- Pulls the measuring thread of a stroke sensor along with an air cylinder's rod.
- Datum: the rod's axis.
- It is clamped on the rod's M12 × 1.25 thread, between a jam nut of 18 mm across flats and the rod's end fitting.
- The thread is 0.6 mm thick and is tied on. It must stay in the plane of its disc's groove, 66 mm to one side of the datum. Its place along that plane is free.
- Pull: about 2 N, within 15° of the rod's direction, always the same way. The stroke is 200 mm at 150 mm/s.
- The tie point should move by less than 0.3 mm under the pull.
- Indoors, near hands at service.
- Two a year.

This is a small arm loaded by 2 N, so stiffness and a thin clamped joint matter more than strength. I cut it flat from 2 mm S235 sheet by laser and zinc-plate it.

The clamped end is a disc of 22 mm, a little wider than the nut's corners, with a 12.3 mm hole for the rod's thread. From there the arm tapers to an end of 5 mm radius with a 2.5 mm hole for the knot. That hole is 66 mm to the side, in the groove's plane, and 16 mm along it.

At the nut, 2 N × 59 mm bends the sheet to less than 10 MPa, and the tip gives about 0.06 mm. The pull never reverses, so this stays a nearly constant offset. The rounded end is kind to hands.

The part in FreeCAD (millimetres):

```python
"""Thread tab."""

import math
import FreeCAD as App
import Part
from FreeCAD import Vector


def sin(degrees):
    return math.sin(math.radians(degrees))


def cos(degrees):
    return math.cos(math.radians(degrees))


TAB_T = 2
SPRING_HOLE = 2.5
DISC_T = 6
DISC_Y = -63
THREAD_Y = DISC_Y - DISC_T / 2
TAB_EYE, TAB_R = (16, THREAD_Y), (11, 5)

(big, small), (x, y) = TAB_R, TAB_EYE
reach = math.hypot(x, y)
way, open_by = math.degrees(math.atan2(y, x)), math.degrees(math.acos((big - small) / reach))
a, b = way - open_by, way + open_by


def on_big(angle):
    return Vector(big * cos(angle), big * sin(angle), 0)


def on_small(angle):
    return Vector(x + small * cos(angle), y + small * sin(angle), 0)


outline = Part.Wire([
    Part.LineSegment(on_big(a), on_small(a)).toShape(),
    Part.Arc(on_small(a), on_small(way), on_small(b)).toShape(),
    Part.LineSegment(on_small(b), on_big(b)).toShape(),
    Part.Arc(on_big(b), on_big(way + 180), on_big(a)).toShape(),
])
tab = Part.Face(outline).extrude(Vector(0, 0, TAB_T))
tab = tab.cut(Part.makeCylinder(12.3 / 2, TAB_T + 2, Vector(0, 0, -1)))
tab = tab.cut(Part.makeCylinder(SPRING_HOLE / 2, TAB_T + 2, Vector(x, y, -1)))

result = tab
Part.show(result)
```
